A servo-driven hatch on a drone swings on a four-bar linkage. Its links need pivots.

At each joint, measured from the outer face of the link:
- the link, 3 mm thick, with a 3.1 mm eye, turns on the pivot; links are nylon or plywood;
- then a 0.4 mm gap;
- then a fixed member, 6 mm thick, of plywood or nylon, with a hole of 3.1 to 3.3 mm, in which the pivot is held.

The link must not come off, and needs 0.4 mm of play on its outer side too. Nothing may stand out beyond the fixed member's far face.

Load: up to 80 N across the joint if the servo stalls. Movement is slow, a few swings a flight. Seven joints per aircraft, 14 pivots a year.

Each pivot is a headed pin, glued into the fixed member while the link turns on it. Brass runs well against nylon and wood without grease, doesn't rust, and turns cleanly from bar in one setting.

The shank is 3 mm in diameter and 9.2 mm long. With the head standing 0.4 mm off the link, 5.4 mm lies in the fixed member, and the end stops 0.6 mm short of the far face.

The load acts about 1.9 mm from the support, so bending is 80 × 1.9 = 152 N mm. On a 3 mm pin that is 57 MPa, well within brass.

A head of 5.5 × 1 mm covers the 3.1 mm eye and retains the link. The point has a 0.3 mm chamfer, so it finds the second hole easily. The glue goes into that hole, not on the pin, which would carry it into the link's eye and lock the link.

The model, in CadQuery:

```python
"""Hatch pin, with its shank toward -z; z = 0 is the underside of its head, 0.4 mm outside the link's outer face."""

import cadquery as cq

HATCH_ARM_T = 6
LINK_T, LINK_GAP, PIN_D, PIN_EDGE, PIN_HEAD = 3, 0.4, 3, 0.3, (5.5, 1)

PIN_L = LINK_T + 2 * LINK_GAP + HATCH_ARM_T - 0.6

pin = (
    cq.Workplane("XY")
    .circle(PIN_D / 2)
    .extrude(-PIN_L)
    .faces("<Z")
    .chamfer(PIN_EDGE)
    .union(cq.Workplane("XY").circle(PIN_HEAD[0] / 2).extrude(PIN_HEAD[1]))
)

result = pin
```
